Sheet-metal panels close the sides of a welded cutting-table frame, and the gap between each panel's end flange and the frame's post is 1.5 mm nominal but varies with the welding. This packing piece fills that gap where two M5 screws, 190 mm apart, clamp the flange to the post; the flange is 311 mm high, and the screws' line lies 15 mm from its free edge and 30 mm from the post's outer face. Warm dust is the only exposure, and 1,440 pieces go out each year.

Without packing, the screws would pull the thin flange across the gap and bow the panel. One strip that spans both screws supports the flange between them as well, and cannot turn as a loose washer would.

I make it 220 x 24 mm. That leaves 15 mm beyond each screw and keeps the strip 3 mm inside the flange's free edge. Corners are rounded 3 mm.

The two holes are 6.6 mm for M5 screws, so the strip still fits when panel and post holes are slightly out of line.

The drawn thickness is 1.5 mm, but the fitter picks it to suit each frame, so the same outline is cut from other gauges too. Laser cutting S235 sheet allows that without a tool for each thickness. The pieces are blackened, which adds next to nothing to the thickness.

The model, in CadQuery:

```python
"""Panel shim. Its thickness is picked to suit the welded frame."""

import cadquery as cq

CLEAR = {3: 3.4, 4: 4.5, 5: 5.5, 6: 6.6, 10: 11}  # ISO 273, medium
PANEL_SCREW_PITCH = 190
SHIM_W = 24
SHIM_H = 220
SHIM_T = 1.5

result = (
    cq.Workplane("XY")
    .box(SHIM_W, SHIM_H, SHIM_T, centered=(True, True, False))
    .edges("|Z")
    .fillet(3)
    .faces(">Z")
    .workplane(origin=(0, 0, SHIM_T))
    .rarray(1, PANEL_SCREW_PITCH, 1, 2)
    .hole(CLEAR[6])
)
```
